A lithium pack slides in from the rear under a robot's circuit board, where sharp soldered leads point down at it. The guard must keep the two apart and stop the pack at the right place.

Heights are from the deck, x forward from the axle.

- Pack: 62 × 34 × 16 mm, resting on the deck, front end to stop at x = 37.
- Board: underside at 20 mm, rear edge at x = -19. Leads end at 18.8 mm.
- Ribbon cable: rises across the front from x = 38.3.
- Board posts: at x = -13.4 and 49.4, at least 35.5 mm apart across the bay.
- Fixing: two strips of double-sided foam tape, 40 × 5 × 1.5 mm, between the board's underside and the guard. They run from x = -8 to 32, 12 mm either side of the centre line.
- Battery strap: 10 mm wide and 1 mm thick, over the pack at x = 6. It is slack while the pack slides in, then drawn tight.
- The pack must slide freely; a hand may push it home with 5 N.
- It must insulate 12.6 V and resist piercing.
- 1,500 a year.

Only 2.8 mm lies between the pack and the lead ends, so the guard has to be a thin sheet. PET at 0.5 mm insulates, resists piercing and bends hot. It is laser-cut and bent once over a form.

The roof runs from the board's rear edge to x = 37, 56 mm long. At 35 mm wide it covers the 34 mm pack and still passes between the posts. Hung from the board on the tape, its top is at 18.5 mm, just under the leads. That leaves 2 mm above the pack: 1 mm for the strap and 1 mm for sliding.

At the front the sheet turns down in a 10 mm lip, which overlaps the pack's end by 7.5 mm and stops it. Its outer face is at x = 37.5, 0.8 mm short of the ribbon. If the 5 N push lands at the lip's free edge, bending is 5 × 10/(35 × 0.5²/6) = 34 MPa, below PET's yield of about 55 MPa. The lip is springy, though: with PET's modulus at about 2,800 MPa, that push moves its edge forward by 5 × 10³/(3 × 2800 × 35 × 0.5³/12) = 1.6 mm, and the roof's bending adds to it. That is more than the 0.8 mm gap, so under a full push the pack can overrun x = 37 and the lip presses on the ribbon; both spring back when the hand lets go. The ribbon's fold must be left loose enough to give way. The bend has a 1 mm inner radius.

CAD program (FreeCAD, mm):

```python
"""Battery guard. A roof between the pack and the board's lead ends, with a lip that stops the pack; drawn lip up.

x = 0 is the lip's inner face, 37 forward of the axle; z = 0 is the roof's upper face as fitted, 18.5 above the deck.
"""

import math

import FreeCAD as App
import Part
from FreeCAD import Vector

BOARD_X = (-19, 60.3)
PACK_X = 6
PACK_SIZE = (62, 34, 16)
GUARD_T, GUARD_W, GUARD_LIP, GUARD_BEND = 0.5, 35, 10, 1  # insulating sheet under the lead ends
GUARD_X = PACK_X + PACK_SIZE[0] / 2


def bent_section(foot, height, thickness, radius):
    """An L: the foot runs to -x on z = 0, the upright's inner face is x = 0."""
    bend_z = thickness + radius
    outer = bend_z * math.sqrt(0.5)
    inner = radius * math.sqrt(0.5)
    edges = [
        Part.LineSegment(Vector(-foot, 0, 0), Vector(-radius, 0, 0)),
        Part.Arc(Vector(-radius, 0, 0), Vector(-radius + outer, 0, bend_z - outer), Vector(thickness, 0, bend_z)),
        Part.LineSegment(Vector(thickness, 0, bend_z), Vector(thickness, 0, height)),
        Part.LineSegment(Vector(thickness, 0, height), Vector(0, 0, height)),
        Part.LineSegment(Vector(0, 0, height), Vector(0, 0, bend_z)),
        Part.Arc(Vector(0, 0, bend_z), Vector(-radius + inner, 0, bend_z - inner), Vector(-radius, 0, thickness)),
        Part.LineSegment(Vector(-radius, 0, thickness), Vector(-foot, 0, thickness)),
        Part.LineSegment(Vector(-foot, 0, thickness), Vector(-foot, 0, 0)),
    ]
    return Part.Face(Part.Wire([edge.toShape() for edge in edges]))


section = bent_section(GUARD_X - BOARD_X[0], GUARD_LIP, GUARD_T, GUARD_BEND)
guard = section.translated(Vector(0, -GUARD_W / 2, 0)).extrude(Vector(0, GUARD_W, 0))

result = guard
Part.show(result)
```
